- Seals the four coils of a shaft position sensor against corrosive gas and holds them still. Two per pump, 1,000 a year.
- Datum: underside of the laminated core, 5 mm thick, with a 44.8 mm bore. Eight poles 12 mm wide point inward; the slots between them end at 82 mm diameter.
- Every second pole has a coil 2.5 mm thick all round, from 25 to 38 mm radius. Its leads leave outward, 1.25 mm below the datum.
- Inside spins a ring 44 mm across, which may move 0.15 mm sideways. The poles must stay the nearest thing to it.
- Cable ways begin at 43 mm radius and must stay open.
- Other parts stand 5 mm above and below the core.
- No air pockets: the space is under vacuum.

Epoxy poured under vacuum fills the slots round the wires without trapping air, which no separate cover could do. The wound core is clamped between a PTFE cup below and a PTFE ring above, both of 85 mm bore, which keep the resin out of the cable ways. Notches in the cup's rim pass the leads and are stopped with putty. A plain 45.2 mm mandrel would not enter the core's 44.8 mm bore, so a PTFE-coated one is made in two pieces that meet at the core's top face. The lower piece has eight grooves in its top 5 mm, 12 mm wide and 0.2 mm deep, that take the poles; it draws out downward, the upper piece upward.

The resin covers the coils by 0.8 mm above and below. With 2.5 mm of winding that makes 3.3 mm beyond each face of the core, 11.6 mm in all, and leaves 1.7 mm to the neighbours.

Its bore is 45.2 mm, so the poles stand 0.2 mm proud of it. The spinning ring is then 0.4 mm from iron and 0.6 mm from resin.

Outside, it ends at 85 mm diameter. That laps 1.5 mm over the core beyond the slots, for a closed edge, and stops 0.5 mm short of the cable ways. Four radial passages of 2.4 mm below the core are the room that the leads fill.

The model, in build123d:

```python
"""Sensor potting."""

from math import cos, radians, sin
from build123d import *

CORE_R = 56
WIREWAY_R = 47.5
WIREWAY_D = 9
WIREWAYS = BEARING_WAY, SIGNAL_WAY, MOTOR_WAY = 45, 225, 315  # angles: each kind of lead has its own
KEY_AT = (45, 135)
KEY_HOLE_D = 4.1
RESIN_R = 42.5
RESIN_SKIN = 0.8
LEAD_OUT_D = 2.4
TARGET_R = 22
MAGNET_GAP = 0.4
SENSOR_H = 5
POLE_W = 12
SLOT_R = 41
COIL_R = 25
COIL_L = 13
SENSOR_BUILD = 2.5
QUARTERS = (0, 90, 180, 270)


def polar(r, angle, z=0):
    return r * cos(radians(angle)), r * sin(radians(angle)), z


def port(r, angle, z):
    """A plane at this radius, angle and height that faces outward from the z axis."""
    return Plane(polar(r, angle, z), x_dir=polar(1, angle + 90), z_dir=polar(1, angle))


def section(points):
    """Half section about z. A point is (r, z), (r, z, chamfer) or (r, z, 0, radius)."""
    with BuildSketch() as sketch:
        Polygon(*[p[:2] for p in points], align=None)
        for r, z, *size in points:
            if any(size):
                corner = sketch.vertices().sort_by_distance((r, z))[0]
                (chamfer if size[0] else fillet)(corner, size[-1])
    return Plane.XZ * sketch.sketch


def ring(inner, outer, height, edge=0.5):
    return [(inner, 0, edge), (outer, 0, edge), (outer, height, edge), (inner, height, edge)]


FIT_R = CORE_R - 0.03  # outside of the core, which slides into a bore of radius CORE_R


def slots(inner, outer, count, tooth):
    with BuildSketch() as room:
        Circle(outer)
        Circle(inner, mode=Mode.SUBTRACT)
        with PolarLocations(outer / 2 + 1, count):
            Rectangle(outer, tooth, mode=Mode.SUBTRACT)
    return room.sketch


def core(height, bore, room, stock):
    with BuildPart() as stack:
        with BuildSketch(Plane.XY.offset(-stock)):
            Circle(FIT_R + stock)
            Circle(bore - stock, mode=Mode.SUBTRACT)
            add(room, mode=Mode.SUBTRACT)
            with Locations(*[polar(WIREWAY_R, a) for a in WIREWAYS]):
                Circle(WIREWAY_D / 2, mode=Mode.SUBTRACT)
            with Locations(polar(*KEY_AT)):
                Circle(KEY_HOLE_D / 2, mode=Mode.SUBTRACT)
        extrude(amount=height + 2 * stock)
    return stack.part


def make_pole_core(height, stock=0):
    """Radial bearing or sensor: four wound poles, with a return pole between each two."""
    return core(height, TARGET_R + MAGNET_GAP, slots(TARGET_R - 1, SLOT_R, 8, POLE_W), stock)


def make_pole_coil(height, build, play=0.1):
    with BuildPart() as coil:
        with BuildSketch():
            RectangleRounded(POLE_W + 2 * build, height + 2 * build, build)
            Rectangle(POLE_W + play, height + play, mode=Mode.SUBTRACT)
        extrude(amount=COIL_L)
    return coil.part


def resin(bore, height, build):
    """Half section of the resin round a wound core; the poles stand a little proud of it."""
    return section([(r, z - build - RESIN_SKIN) for r, z, _ in ring(bore + 0.2, RESIN_R, height + 2 * (build + RESIN_SKIN))])


height = SENSOR_H
build = SENSOR_BUILD

stack, coil = make_pole_core(height), make_pole_coil(height, build, -1)
with BuildPart() as potting:
    revolve(resin(TARGET_R + MAGNET_GAP, height, build), Axis.Z)
    add(stack, mode=Mode.SUBTRACT)
    with Locations(*[port(COIL_R, a, height / 2) for a in QUARTERS]):
        add(coil, mode=Mode.SUBTRACT)
    with Locations(*[port(COIL_R + COIL_L, a, -build / 2) for a in QUARTERS]):  # the room that the leads fill
        Cylinder(LEAD_OUT_D / 2, 10, mode=Mode.SUBTRACT)

result = potting.part
```
